A toy robot's blue chest needs a contrasting armour plate on its left side, one on each of 100,000 robots a year. The chest there is a surface turned about an upright axis 42 mm behind the body's seam: 72 mm in radius at mid height, leaning in by 7° toward the waist and rolling back toward the shoulder from about 138 mm above the floor. Two 2.7 mm holes run straight back through its 1.5 mm wall, 28 mm from the centre plane and 131 and 142 mm above the floor. The plate has the field between a lamp surround that ends 14 mm from the centre, the chest's side edge at 36 mm and a shoulder ridge that starts 152 mm up. Children will pick at its edges.

The plate has to lie close all over, or a fingernail gets under it. I therefore give its back the chest's own curved surface with 0.05 mm for cement, and offset the front to 1.2 mm from the chest. That makes an even skin of about 1.15 mm.

It is white ABS, injection moulded: the colour goes right through, and ABS cements well to an ABS body.

Two 2.6 mm pegs place it and stop it from turning. They point straight back although the surface there is turned about 23° to the side, so plate and pegs leave the mould in one direction. They reach 2.2 mm below the chest's skin, enough to pass the wall. At the other end they start 0.9 mm in front of the skin at their centres, so that their inner edges meet the plate too. Left flat there, their outer edges would stand up to 0.2 mm proud of the plate's front, as the surface falls away to the side. I therefore trim the pegs to a surface 0.6 mm from the chest, midway through the plate.

The outline is a five-cornered shield from 20 to 35 mm off the centre, which keeps it inside the chest's rounded side edge.

The model, in CadQuery:

```python
"""Left chest panel."""

import cadquery as cq

GLUE_GAP = 0.05
LEAD_IN = 0.3
PEG_D, PEG_L = 2.6, 2.2
CHEST_PROFILE = [(-20, 95), (26, 95), (30, 127, 60), (30, 148.5, 22), (12.5, 162.5, 14), (-20, 163.4)]
CHEST_BOW = 42
TRIM_T = 1.2
PANEL = [(20.2, 130.4, 0.8), (33.3, 120.8, 0.8), (35, 126, 8), (35.3, 150.2, 0.8), (21, 145.2, 0.8)]
PANEL_PEGS = [(28, 131), (28, 142)]


def outline(corners):
    """A flat sketch through corners (u, v, radius)."""
    points = [corner[:2] for corner in corners]
    sketch = cq.Sketch().polygon(points + points[:1])
    for u, v, *radius in corners:
        if radius:
            sketch = sketch.vertices(cq.selectors.NearestToPointSelector((u, v, 0))).fillet(radius[0]).reset()
    return sketch


def chest_form(outset=0):
    """The chest's side profile, moved outward by outset, turned about an upright line on the far side of the seam."""
    profile = outline(CHEST_PROFILE)
    if outset:
        profile = cq.Sketch().face(profile.wires().val().offset2D(outset)[0])
    side = cq.Plane(origin=(0, 0, 0), xDir=(0, -1, 0), normal=(-1, 0, 0))
    return cq.Workplane(side).placeSketch(profile).revolve(360, (-CHEST_BOW, 0, 0), (-CHEST_BOW, 1, 0))


def chest_peg(x, z, length=PEG_L, root=0.9):
    """A peg whose root is trimmed to the middle of the plate, so that it does not stand out of its front."""
    line = cq.Edge.makeLine(cq.Vector(x, 0, z), cq.Vector(x, -60, z))
    skin = min(vertex.Y for vertex in line.intersect(chest_form().val()).Vertices())
    return (
        cq.Workplane("XZ", origin=(x, skin + length, z))
        .circle(PEG_D / 2)
        .extrude(length + root)
        .faces(">Y")
        .edges()
        .chamfer(LEAD_IN)
        .intersect(chest_form(TRIM_T / 2))
    )


def make_left_chest_panel():
    panel = (
        cq.Workplane("XZ", origin=(0, -5, 0))
        .placeSketch(outline(PANEL))
        .extrude(30)
        .intersect(chest_form(TRIM_T))
        .cut(chest_form(GLUE_GAP))
    )
    for x, z in PANEL_PEGS:
        panel = panel.union(chest_peg(x, z))
    return panel


result = make_left_chest_panel()
```
